A test tube rack has three levels, and each needs a closed rectangular rim that carries its grid wires. The same rim serves all three. Datum: centre of the rim, at mid-height of its section; x runs lengthwise.

- Four vertical round uprights, 3.2 mm thick, stand outside the long sides with axes at x = ±82.6, y = ±51.12 mm.
- Lengthwise 1.8 mm wires rest on the ends, axes 2.2 mm above datum, at y = 0 and ±23.6 mm, or at ±7.6, ±16, ±31.2 and ±39.6 mm. They end at x = ±120.5 mm.
- Crosswise 1.8 mm wires, 100 mm long, rest on the long sides, axes 1.5 mm above datum, at multiples of 23.6 mm up to x = ±94.4 mm.
- Tubes need 21 mm clear between the rim and the outermost wires' faces at x = ±95.3 and y = ±24.5 mm.
- Overload on each long side, held at the uprights: 4 N down at x = ±23.6 and ±70.8 mm, and 2 N at each corner.
- Lifting: 11.25 N up at the middle of each end.
- Mass: 50 g at most.
- Wet use, and steam at 121 °C.
- 60,000 a year.

The rim must be stiff, closed and slim enough to leave the outer cells open. Mild steel wire of 3.2 mm, bent on a wire former and epoxy coated once welded, does this at about 42 g.

Overload gives 10 x 82.6 - 4 x (70.8 + 23.6) - 2 x 118.9 = 211 N·mm at mid-length, or 65 MPa. Lifting gives at most 11.25 x 96.8 / 4 = 272 N·mm, or 85 MPa. Yield is 235 MPa.

The outline is 241 x 100 mm, which puts the ends and sides under the grid wires' ends. All four corners share a 7 mm centreline radius, so one bending tool makes them.

The ends meet in a butt weld at y = -11.8 mm, on a straight and between wires in either grid pattern. Its bead, 4 mm across and 3 mm long, still leaves 21.6 mm for a tube. Four shallow seats, 0.24 mm deep, are pressed into the outer faces as the uprights are welded on.

The model, in FreeCAD:

```python
"""Frame."""

import FreeCAD as App
import Part
from FreeCAD import Vector

HEAVY_D = 3.2  # frames and posts
LENGTH = 241  # outside
WIDTH = 100  # outside
CORNER_R = 7  # on the wire's centre line
POST_CELLS = 1.5  # from each end of the rack
COLUMNS = 10
PITCH = 23.6
POST_SETDOWN = 0.15 * HEAVY_D  # post and frame give half each
BEAD_D, BEAD_L = 4, 3  # the upset of the butt weld that closes a frame
FRAME_X = (LENGTH - HEAVY_D) / 2
FRAME_Y = (WIDTH - HEAVY_D) / 2
SEAM_Y = -PITCH / 2  # the butt weld lies in the frame's left end, between two wires
POST_X = (COLUMNS / 2 - POST_CELLS) * PITCH
POST_RISE = HEAVY_D - POST_SETDOWN  # post on frame


def weld_seat(d, rise):
    """The hollow in a wire along x, where an equal wire crosses it at that height and the two meet half way."""
    wire = Part.makeCylinder(d / 2, 2 * d, Vector(0, -d, rise), Vector(0, 1, 0))
    return wire.cut(Part.makeBox(d, 2 * d, abs(rise), Vector(-d / 2, -d, -abs(rise) / 2)))


seat = weld_seat(HEAVY_D, -POST_RISE)

straight_x = FRAME_X - CORNER_R
straight_y = FRAME_Y - CORNER_R
wires = []
for side in (-1, 1):
    wires.append(Part.makeCylinder(HEAVY_D / 2, 2 * straight_x, Vector(-straight_x, side * FRAME_Y, 0), Vector(1, 0, 0)))
    wires.append(Part.makeCylinder(HEAVY_D / 2, 2 * straight_y, Vector(side * FRAME_X, -straight_y, 0), Vector(0, 1, 0)))

bend = Part.makeTorus(CORNER_R, HEAVY_D / 2, Vector(0, 0, 0), Vector(0, 0, 1), 0, 360, 90)
corners = (-1, -1, 180), (1, -1, 270), (1, 1, 0), (-1, 1, 90)
for x, y, angle in corners:
    corner = bend.rotated(Vector(0, 0, 0), Vector(0, 0, 1), angle)
    wires.append(corner.translated(Vector(x * straight_x, y * straight_y, 0)))

bead = Part.makeCylinder(BEAD_D / 2, BEAD_L, Vector(-FRAME_X, SEAM_Y - BEAD_L / 2, 0), Vector(0, 1, 0))
bead = bead.makeFillet(BEAD_D / 8, [e for e in bead.Edges if isinstance(e.Curve, Part.Circle)])

frame = wires[0].multiFuse(wires[1:] + [bead]).removeSplitter()

# The wire former leaves the frame round here, and the posts' welds press these seats
for side in (-1, 1):
    for x in (-POST_X, POST_X):
        turned = seat.rotated(Vector(0, 0, 0), Vector(1, 0, 0), side * 90)
        frame = frame.cut(turned.translated(Vector(x, side * FRAME_Y, 0)))

result = frame
Part.show(result)
```
